A floor robot's bumper needs a part on its left that pushes it out and reports a hit to an infrared light gate. Datum: the pivot post's axis at its shoulder; x to the robot's right, y forward, z up, in mm.

- Post: 6.2 diameter at the shoulder, tapering 0.6 degrees a side, 13.3 high, with a washer on top.
- Bumper: inner wall of radius 156.7 about (30, -130), 4 above the shoulder; it moves 4 rearward and has its own stops.
- Between them stands a fence of inner radius 150 about (30, -134). Its only gap here lies 116.5 to 123.5 degrees from +x, seen from that centre.
- Compression spring along x at y -14, z 2.1: bore 4, fixed end at x 22, about 3 N at 20 long.
- Gate: beam along x at y -8, in a 5 wide slot centred on x -21, open below, z 17.8 to 25.8. It must open near half travel.
- 60,000 a year.

The part has to turn freely under 3 N and block infrared. I mould it in acetal, which slides well on the post, and colour it black, since natural acetal lets infrared through.

A straight arm from post to bumper would run into the fence. The 4 mm thick arm therefore bends rearward, passes under the gate and goes out through the gap, to a round tip of 3 mm radius. The tip lies 46.8 mm to the side of the pivot, so 4 mm of bumper travel turns the lever by 5 degrees.

The flag stands 21 mm out, and its front edge, after draft, is 0.9 mm ahead of the beam. It clears the beam after 0.9 x 46.8 / 21 = 2.0 mm of bumper travel. It tapers from 1.8 to about 1.4 mm thick, which leaves room in the slot as it swings.

The sleeve is 13 mm long, so the arm cannot tilt much, and its bore has the post's taper with 0.2 mm of play. A peg of 2.8 x 2.4 mm holds the spring's end.

The model, in FreeCAD:

```python
"""Left lever, drawn as its right-hand twin and then mirrored.
The origin lies on the floor under the robot's centre; the brief's datum, the post's axis at its shoulder, is at (-30, 134, 30.4)."""

import math
import FreeCAD as App
import Part
from FreeCAD import Vector

R = 160
SKIRT_Z = 16  # lower edge of the side wall
SKIN_DRAFT, DRAFT = 1, 0.6
SINK = 1  # how far a rib or boss starts inside the wall that carries it
BUMPER_Y = 4
BUMPER_WALL = 3
BOARD_Z = 59
LEVER_AT, LEVER_Z, LEVER_T, LEVER_TIP_R, LEVER_WAY = (30, 134), 30.5, 4, 3, 60
LEVER_POST_D, LEVER_TOP = 6.2, 43.5
LEVER_SPRING_Y, LEVER_SPRING_X, FLAG_AT = 120, (8, 28), (51, 126)


def polar(radius, angle, centre=(0, 0)):
    return (centre[0] + radius * math.cos(math.radians(angle)), centre[1] + radius * math.sin(math.radians(angle)))


def skin(z, inset=0):
    """Radius of the side wall at a height."""
    return R - inset - (z - SKIRT_Z) * math.tan(math.radians(SKIN_DRAFT))


def rect(x0, x1, y0, y1, z):
    return Part.makePolygon([Vector(x0, y0, z), Vector(x1, y0, z), Vector(x1, y1, z), Vector(x0, y1, z), Vector(x0, y0, z)])


def hull(*circles):
    """The taut outline round circles (x, y, radius), listed anticlockwise."""
    pairs = list(zip(circles, [*circles[1:], circles[0]]))
    ways = [math.degrees(math.atan2(b[1] - a[1], b[0] - a[0]) - math.acos((a[2] - b[2]) / math.dist(a[:2], b[:2]))) for a, b in pairs]
    edges = []
    for (a, b), before, way in zip(pairs, [ways[-1], *ways], ways):
        arc = [Vector(*polar(a[2], before + share * ((way - before) % 360), a), 0) for share in (0, 0.5, 1)]
        edges.append(Part.Arc(*arc).toShape())
        edges.append(Part.LineSegment(arc[2], Vector(*polar(b[2], way, b), 0)).toShape())
    return Part.Face(Part.Wire(edges))


def drafted_disc(d, centre, start, end):
    """A round boss from start up to end, narrowing by the draft."""
    height = end - start
    return Part.makeCone(d / 2, d / 2 - height * math.tan(math.radians(DRAFT)), height, Vector(*centre, start))


def drafted_rect(x0, x1, y0, y1, start, end):
    """A rectangular boss from start up to end, narrowing by the draft."""
    inset = (end - start) * math.tan(math.radians(DRAFT))
    return Part.makeLoft([rect(x0, x1, y0, y1, start), rect(x0 + inset, x1 - inset, y0 + inset, y1 - inset, end)], True, True)


BUMPER_AT = (0, BUMPER_Y)
LEVER_TIP = polar(skin(LEVER_Z + LEVER_T, BUMPER_WALL) - LEVER_TIP_R, LEVER_WAY, BUMPER_AT)
LEVER_SPRING_Z = LEVER_Z + LEVER_T / 2


def make_right_lever():
    """Pushes the bumper out."""
    x, y = LEVER_AT
    elbow, top = (68, 123), LEVER_Z + LEVER_T
    hulls = [hull((x, y, 2.5), (*FLAG_AT, 2)), hull((*FLAG_AT, 2.6), (*elbow, 2)), hull((*elbow, 2.4), (*LEVER_TIP, 1.8))]
    arms = [face.translated(Vector(0, 0, LEVER_Z)).extrude(Vector(0, 0, LEVER_T)) for face in hulls]
    arms.append(Part.makeBox(3.5, y - LEVER_SPRING_Y + 3, LEVER_T, Vector(x - 2, LEVER_SPRING_Y - 3, LEVER_Z)))
    hub = Part.makeCylinder(5, LEVER_T, Vector(x, y, LEVER_Z))
    tip = Part.makeCylinder(LEVER_TIP_R, LEVER_T, Vector(*LEVER_TIP, LEVER_Z))
    lever = hub.multiFuse([*arms, tip]).removeSplitter()

    post = drafted_disc(9.8, LEVER_AT, top, LEVER_TOP)
    bore = drafted_disc(LEVER_POST_D + 0.2, LEVER_AT, LEVER_Z, LEVER_TOP)
    lever = lever.fuse(post).cut(bore)

    flag = drafted_rect(FLAG_AT[0] - 0.9, FLAG_AT[0] + 0.9, FLAG_AT[1] - 2.3, FLAG_AT[1] + 1.1, top - SINK, BOARD_Z - 4.5)
    spring_x = LEVER_SPRING_X[1] - 6
    spring_arm = Part.makeBox(x - spring_x, 2.8, 2.4, Vector(spring_x, LEVER_SPRING_Y - 1.4, LEVER_SPRING_Z - 1.2))
    return lever.multiFuse([flag, spring_arm]).removeSplitter()


part = make_right_lever()

result = part.mirror(Vector(0, 0, 0), Vector(1, 0, 0))
Part.show(result)
```
